Each day the owner of a mercury barometer marks the column's height and compares it the next day. This marker does that, on the glass tube itself.

Datum: the tube's axis; x right, depths from the axis.

- Tube: 7 mm outside, 2.7 bore, domed top, over which the marker is slid on. The diameter varies slightly.
- The mercury's top must stay visible from the front at the reading edge.
- It points left to a pressure scale and right across a plate whose lines run from x 6.5 to 25.5.
- Room: a scale sheet 8 behind; the plate's face 4 behind, from x 6; a thermometer from x -27.5; a knob from x 25.5; a pane 19 in front.
- A clip and a cork stop stand 293 mm apart along the tube; at least 225 mm of travel is needed between them.
- Moves under at most 3 N, stays where it is left, and must not jam when pushed.
- Brass-coloured; 300 a year, no press tools.

A spring that grips the glass needs no screw and takes up the tube's variation. I use 0.3 mm phosphor bronze, laser-cut flat, formed over a mandrel and plated with 3 µm of brass for colour.

The clasp is 4 mm tall. Its arms are formed 0.15 mm into the glass, and I estimate that it slides under 2.1 to 2.6 N, to be tested. The arms leave about 5 mm open in front, so the 2.7 mm column shows.

From them two wings run out 18 mm, to 21.9 mm from the axis. The top edge is straight, for reading; the lower edge tapers to a 0.5 mm tip.

A short clasp pushed at a wing would cock. So a spine behind the glass leads down to a band 6.5 mm tall, which fits loosely and is the part to hold. Overall the marker is 29.5 mm tall, which steadies it and leaves 264 mm of travel. The wings are delicate: one bends under an estimated 1.6 N pressed on its tip from the front.

The model, in OpenSCAD:

```openscad
/*
Index. The reading edge lies at z = 0, the spine's back at y = 0 and the tube's axis at x = 0, y = 3.8.

+y points to the front, so +x is to the left.
*/

$fn = 96;

TUBE_D = 7;
STRIP_T = 0.3;
GRIP_R = 2.95;
BAND_R = 3.4;  // the clasp's arms are drawn as formed, 0.15 into the glass; the band runs free
// each bend: flat before it, turn, inside radius
SPINE_BEND = [0, 30, TUBE_D / 2];
SPINE_EDGE = 0.4;  // the spine joins clasp and band behind the glass
CLASP_BENDS = [SPINE_BEND, [SPINE_EDGE, 90, GRIP_R], [0.8, -120, 1]];
WING = 18;
BAND_BENDS = [SPINE_BEND, [SPINE_EDGE, 140, BAND_R]];
BAND_END = 0.5;
INDEX_H = 29.5;
CLASP_H = 4;
BAND_H = 6.5;
WING_TIP = 0.5;
eps = 0.01;

// The unit vector at an angle from +x.
function heading(angle) = [cos(angle), sin(angle)];

// The outer face of a formed strip, as a list of [point, direction].
function outer_face(bends, last, t, at = [0, 0], way = 0, i = 0) =
    i == len(bends)
    ? [[at, way], [at + last * heading(way), way]]
    : let (
        flat = bends[i][0],
        turn = bends[i][1],
        radius = bends[i][2],
        r = turn > 0 ? radius + t : -radius,
        centre = at + flat * heading(way) + r * heading(way + 90),
        steps = ceil($fn * abs(turn) / 360)
    )
    concat(
        flat > 0 ? [[at, way]] : [],
        [for (k = [0 : steps - 1])
            let (a = way + turn * k / steps)
            [centre - r * heading(a + 90), a]],
        outer_face(bends, last, t, centre - r * heading(way + turn + 90), way + turn, i + 1)
    );

// A formed strip; its outer face starts at the origin along +x, and it curls toward +y.
module strip(bends, last, t, height) {
    face = outer_face(bends, last, t);
    outer = [for (p = face) p[0]];
    inner = [for (i = [len(face) - 1 : -1 : 0]) face[i][0] + t * heading(face[i][1] + 90)];

    linear_extrude(height)
        for (m = [0, 1])
            mirror([m, 0])
                polygon(concat(outer, inner));
}

module wing_cut() {
    face = outer_face(CLASP_BENDS, WING, STRIP_T);
    tip = face[len(face) - 1][0][0];
    slope = (CLASP_H - WING_TIP) / WING;

    rotate([90, 0, 0])
        linear_extrude(4 * TUBE_D, center = true)
            polygon([
                [tip - WING, -CLASP_H],
                [tip - WING, -CLASP_H - eps],
                [tip + eps, -CLASP_H - eps],
                [tip + eps, -WING_TIP + eps * slope]
            ]);
}

module clasp() {
    difference() {
        translate([0, 0, -CLASP_H])
            strip(CLASP_BENDS, WING, STRIP_T, CLASP_H);
        wing_cut();
        mirror([1, 0, 0])
            wing_cut();
    }
}

module spine() {
    translate([0, 0, -INDEX_H])
        strip([SPINE_BEND], SPINE_EDGE, STRIP_T, INDEX_H);
}

module band() {
    translate([0, 0, -INDEX_H])
        strip(BAND_BENDS, BAND_END, STRIP_T, BAND_H);
}

union() {
    clasp();
    spine();
    band();
}
```
